This part ties together the tops of four arm hinges in a spraying drone's body, 42 mm above a lower plate; 150 are needed a year, for use in pesticide mist. Measured from the body's centre, the hinges' top faces are 40 mm wide and lie on the 45° diagonals, each with M3 threads 13 mm either side of the diagonal at radii 195, 216 and 236 mm and with 17 mm washers standing on it round a pivot at radius 249 mm, 18 mm off the diagonal, while M3 pillars stand at (±32, ±120), (±104, ±120), (±68, ±92) and (±151, ±55), and a 36 mm compass foot is taped on at (102, 0). At full thrust each hinge pushes inward along its diagonal with 1.24 kN; a circuit board with plugs, 130 x 98 mm, must be reached by hand from above, and the cover leaves 161 x 132 mm from the centre, with seals that allow no more than the hinges' width along the diagonals.

The load lies in the plane of the part, so a flat sheet does the job. It is drawn in 1.5 mm 6061-T6, laser cut and black anodised against the spray, but must be 2 mm for the sake of the strips at the hatch's ends, reckoned below.

Each corner runs out in a lobe 40 mm wide, the width of the hinge. It ends at radius 240 mm, 0.5 mm short of the pivot's washers. Across two 3.4 mm holes it keeps (40 - 6.8) x 1.5 = 50 mm², so 1.24 kN gives 25 MPa.

A 156 x 168 mm hatch with 30 mm corners opens the middle, which leaves 13 mm for fingers at the ends of the board and 35 mm at its sides. The strips beside it are 43 mm wide and take 0.88 kN of compression. Between the pillars at x = ±32 such a strip buckles at about 2.0 kN. The strips at the hatch's ends are weaker: they take the same 0.88 kN over the 110 mm between the pillars at y = ±55. Reckoned as hinged there, 78 mm of width buckles at 1.2 kN, and at about 1.1 kN with the ports cut out. That is only 1.2 times the load, and I want 1.5 times, since no sheet is quite flat: an end strip would then take 1.32 kN and bow out. The 1.5 mm drawn is therefore too thin. The sheet must be 2 mm, which lifts the 1.1 kN to 2.6 kN and needs no ribs. The first 2 mm plate, screwed to its pillars, is still to be loaded to 1.5 times full thrust, 1.86 kN at each lobe, and no strip may bow out.

The hatch stops at x = 78, which leaves a full seat for the compass foot. Four 36 mm ports lie at (±122, ±42). All 40 screw holes are 3.4 mm, for M3.

The part in OpenSCAD (millimetres):

```openscad
// Upper plate.

$fn = 96;

CLEAR_3 = 3.4;
UPPER_T = 1.5;
UPPER_X = 156;
UPPER_Y = 127;
UPPER_LOBE = 20;
UPPER_REACH = 240;
UPPER_R = 3;
// openings in the upper plate
HATCH_X = 78;
HATCH_Y = 84;
HATCH_R = 30;
PORT_AT = [122, 42];
PORT_D = 36;
STANDOFF_X = 32;
STANDOFF_Y = 120;
STANDOFF_PLACES = [[STANDOFF_X, STANDOFF_Y], [104, STANDOFF_Y], [68, 92]];  // pillars, repeated in each quarter
POST_X = 151;
POST_Y = 55;
ARM_ANGLES = [45, 135, 225, 315];
HINGE_R = 257;
BLOCK_SCREWS = [-62, -41, -21];
BLOCK_SCREW_Y = 13;
eps = 0.01;

function corners(x, y) = [[x, y], [-x, y], [-x, -y], [x, -y]];

function turned(p, angle) = [
    p.x * cos(angle) - p.y * sin(angle),
    p.x * sin(angle) + p.y * cos(angle)
];

// Plan of the centre body: a rectangle with a lobe toward each arm.
function lobed(x, y, half, reach) = [
    for (angle = ARM_ANGLES)
        let (
            first = angle % 180 == 45 ? x : y,
            last = angle % 180 == 45 ? y : x
        )
        for (p = [
            [first * sqrt(2) - half, -half],
            [reach, -half],
            [reach, half],
            [last * sqrt(2) - half, half]
        ])
            turned(p, angle)
];

STANDOFFS = [for (place = STANDOFF_PLACES) each corners(place.x, place.y)];
PILLARS = concat(STANDOFFS, corners(POST_X, POST_Y));
BLOCK_HOLES = [
    for (angle = ARM_ANGLES, x = BLOCK_SCREWS, y = [BLOCK_SCREW_Y, -BLOCK_SCREW_Y])
        turned([HINGE_R + x, y], angle)
];

module outline() {
    // inner corners, then outer corners
    offset(r = -UPPER_R) offset(delta = UPPER_R)
        offset(r = UPPER_R) offset(delta = -UPPER_R)
            polygon(lobed(UPPER_X, UPPER_Y, UPPER_LOBE, UPPER_REACH));
}

module hatch() {
    offset(r = HATCH_R)
        square([2 * (HATCH_X - HATCH_R), 2 * (HATCH_Y - HATCH_R)], center = true);
}

difference() {
    linear_extrude(UPPER_T) outline();

    translate([0, 0, -eps]) linear_extrude(UPPER_T + 2 * eps) {
        hatch();
        for (p = corners(PORT_AT.x, PORT_AT.y))
            translate(p) circle(d = PORT_D);
        for (p = concat(BLOCK_HOLES, PILLARS))
            translate(p) circle(d = CLEAR_3);
    }
}
```
